- Covers a drain at the end of a pool robot's bowl, and holds the drain's mesh and rubber flap in place.
- Datum: height above the pool's floor, and depth outward from the niche's back wall. Sizes in mm.
- Niche: 74 wide at its back, roof at height 46, open below.
- Bosses: two, 6.2 across, at 22 each side of the middle, height 38.3, ending at depth 8, with pilots for 2.9 screws.
- Drain slots in the back wall: heights 17.5 to 31, out to 30 each side.
- On the wall lies a mesh 0.3 thick, 73 wide; on that a silicone flap 0.5 thick, 66 wide, hung on the bosses and ending at height 16.5. Below the drain's top edge the flap must swing outward freely.
- The water of a lifted robot, over a litre through each drain, should leave in seconds.
- Knocks against pool walls. 100,000 a year.

Three jobs share one moulding: guard, mesh frame and flap clamp. ABS is tough enough for knocks and moulds accurately.

The face is a 2 mm plate, 73.2 x 32.3 mm, that seats on the two bosses. Behind it, two cheeks and a lower rail reach back to the mesh and hold its edges on the wall. An upper rail, just above the drain slots, ends 0.4 mm short of the mesh. The flap is 0.5 mm thick, so the rail nips it by 0.1 mm, and everything below can swing.

Twenty-six slots, 1.2 mm wide, let the water out. They run down to height 15, which is 1.5 mm below the hanging flap. When the flap is pressed on the grille's back, water still leaves by the slots' lower ends. All the features are drawn one way, so the tool needs no slides.

CAD program (FreeCAD, mm):

```python
"""Drain grille. Its face is at z = 0, and y is the height."""

import math
import FreeCAD as App
import Part
from FreeCAD import Vector

RIB = 2.0
DRAFT = 1.0
SMALL_HOLE = 3.2
NICHE_W = 74.0
NICHE_Y = 100.0
DRAIN_Z1 = 31.0
DRAIN_SCREW_X, DRAIN_SCREW_Z = 22.0, 38.3
DRAIN_FLAP_T = 0.5
DRAIN_LAP = 1.0
DRAIN_RAIL = 1.2
DRAIN_SQUEEZE = 0.1
GRILLE_Y, GRILLE_T, GRILLE_Z0, GRILLE_Z1, GRILLE_POST = 110.0, 2.0, 13.0, 45.3, 7.0
GRILLE_SLOTS, GRILLE_SLOT, GRILLE_PITCH = 13, 1.2, 2.3
GRILLE_SLOT_Z = 15.0  # the open flap lies on the grille's back, and the water leaves by the slots' ends below it
MESH_T = 0.3


def slope(angle):
    return math.tan(math.radians(angle))


def block(x0, x1, y0, y1, root, tip, draft=DRAFT):
    """A drafted block, with these sizes at its tip."""
    grow = abs(tip - root) * slope(draft)
    # The wedge narrows along its y, which is then turned to -z
    wedge = Part.makeWedge(x0 - grow, -root, y0 - grow, y0, x0, x1 + grow, -tip, y1 + grow, y1, x1)
    return wedge.rotated(Vector(0, 0, 0), Vector(1, 0, 0), -90)


half, depth = NICHE_W / 2 - 0.4, GRILLE_Y - NICHE_Y - MESH_T
plate = Part.makeBox(2 * half, GRILLE_Z1 - GRILLE_Z0, GRILLE_T, Vector(-half, GRILLE_Z0, -GRILLE_T))
openings = []
for side in (-1, 1):
    for k in range(GRILLE_SLOTS):
        x = side * (GRILLE_POST / 2 + GRILLE_SLOT / 2 + k * GRILLE_PITCH)
        openings.append(Part.makeBox(GRILLE_SLOT, DRAIN_Z1 - GRILLE_SLOT_Z, GRILLE_T + 2, Vector(x - GRILLE_SLOT / 2, GRILLE_SLOT_Z, -GRILLE_T - 1)))
    openings.append(Part.makeCylinder(SMALL_HOLE / 2, GRILLE_T + 2, Vector(side * DRAIN_SCREW_X, DRAIN_SCREW_Z, -GRILLE_T - 1)))
plate = plate.cut(openings)

# Two cheeks and the lower rail hold the mesh on the bowl, and the upper rail clamps the flap on it
ribs = [block(x, x + RIB, GRILLE_Z0 + 0.3, GRILLE_Z1 - 0.3, -GRILLE_T, -depth) for x in (0.3 - half, half - 0.3 - RIB)]
ribs.append(block(1 - half, half - 1, GRILLE_Z0 + 0.3, GRILLE_Z0 + 0.3 + DRAIN_RAIL, -GRILLE_T, -depth))
ribs.append(block(1 - half, half - 1, DRAIN_Z1 + DRAIN_LAP, DRAIN_Z1 + DRAIN_LAP + DRAIN_RAIL, -GRILLE_T, DRAIN_FLAP_T - DRAIN_SQUEEZE - depth))

result = plate.multiFuse(ribs).removeSplitter()
Part.show(result)
```
